A thin cord leaves a winch reel above a plate and must turn down to a robot's left foot. Design the piece that holds the steel eyelet it turns over.

Datum: the plate's underside, above the eyelet; x forward, y outboard from the robot's middle, z up.
- Plate: a rail from y 13.2 to 22, 1.9 mm thick, tapped M2 at x -10.3 and -5.4, y 18.2.
- Eyelet: axis along y at z -7.1, shank 2.9 mm. Its head bears on a face at y 10.5, from inboard. The cord pulls it back that way, so it is glued in, and tied outboard of the piece by a wire in a groove that begins at y 12.9.
- Reel: rim radius 13, axis at y 0, z 8, between x -1.3 and 4.5. Keep clear of it.
- A bracket ends at x -14.6.

The cord comes from the reel, 17° above level, and leaves the eyelet's outer mouth at y 15, roughly downward. It pulls 12 N at the winch's limit, or 24 N if this cord alone snags. Indoors. Five a year.

The eyelet hangs inboard of the rail and below it, so the piece is a flange with a post. The flange is 1.8 mm thick and takes both screws. The post is 5 mm wide and 2.3 mm thick, with a 3 mm hole for the eyelet.

Both ends of the cord bend the post inward. With 24 N they add up to about 150 N·mm where the rib ends. Over a section of 5 x 2.3 mm that is 34 MPa, and resin breaks at 50 to 65. A wedge-shaped rib, 1.6 mm high at the post and 8 mm long, backs the corner, with a 2.5 mm fillet.

A square top corner would pass the reel's rim by only 0.2 mm. A 1.2 mm bevel opens that to about 1 mm.

At five a year it is a resin print. It is built standing on its front end, so that the post bends along the layers and doesn't peel them apart.

The part in CadQuery (millimetres):

```python
"""Left cord guide."""

import cadquery as cq

PIN_PLAY = 0.1
PIN_CHAMFER = 0.15
PLATE_W = 44
PLATE_T = 1.9
WINDOW_W = 26.4
SCREW_HOLE_D = 2.2
BLOCK_XS = (15.2, 26.4)
GUIDE_SCREW_XS = (18.3, 23.2)
GUIDE_SCREW_Y = 18.2
GUIDE_T = 1.8
EYELET_X, EYELET_DROP, POST_Y, POST_T, POST_W = 28.6, 9, 10.5, 2.3, 5
POST_RIB_L, POST_RIB_H, POST_ROOT_R = 8, 1.6, 2.5  # from the post's outer face along the flange
POST_BEVEL = 1.2  # keeps the post's shoulder off the reel's rim
EYELET_HOLE_D = 3
BLOCK_SCREWS = [(x, GUIDE_SCREW_Y) for x in GUIDE_SCREW_XS]


def span(x0, x1, y0, y1):
    """A plate of the guide's thickness, its top at z = 0."""
    return (
        cq.Workplane("XY")
        .center((x0 + x1) / 2, (y0 + y1) / 2)
        .rect(abs(x1 - x0), abs(y1 - y0))
        .extrude(-GUIDE_T)
    )


drop = EYELET_DROP - PLATE_T

flange = (
    span(BLOCK_XS[0] - EYELET_X, POST_W / 2, WINDOW_W / 2, PLATE_W / 2)
    .edges("|Z and >Y")
    .fillet(1.5)
    .union(span(-POST_W / 2, POST_W / 2, POST_Y, WINDOW_W / 2))
    .cut(
        cq.Workplane("XY")
        .pushPoints([(x - EYELET_X, y) for x, y in BLOCK_SCREWS])
        .circle(SCREW_HOLE_D / 2)
        .extrude(-GUIDE_T)
    )
)

post = (
    cq.Workplane("XZ", origin=(0, POST_Y, 0))
    .moveTo(-POST_W / 2, 0)
    .lineTo(-POST_W / 2, -drop)
    .threePointArc((0, -drop - POST_W / 2), (POST_W / 2, -drop))
    .lineTo(POST_W / 2, 0)
    .close()
    .moveTo(0, -drop)
    .circle(EYELET_HOLE_D / 2)
    .extrude(-POST_T)
)

face, low = POST_Y + POST_T, EYELET_HOLE_D / 2 + PIN_PLAY - drop
root = (face, -GUIDE_T - POST_RIB_H)
rib = (
    cq.Workplane("YZ")
    .polyline([(POST_Y, -GUIDE_T), (face + POST_RIB_L, -GUIDE_T), root, (face, low), (POST_Y, low)])
    .close()
    .extrude(POST_W / 2, both=True)
    .edges(cq.selectors.NearestToPointSelector((0, *root)))
    .fillet(POST_ROOT_R)
)

guide = flange.union(post).union(rib)
guide = guide.edges("<Y and >Z").chamfer(POST_BEVEL)
guide = (
    guide.faces("<Y")
    .edges("%CIRCLE")
    .edges(cq.selectors.RadiusNthSelector(0))
    .chamfer(PIN_CHAMFER)
)

result = guide
```
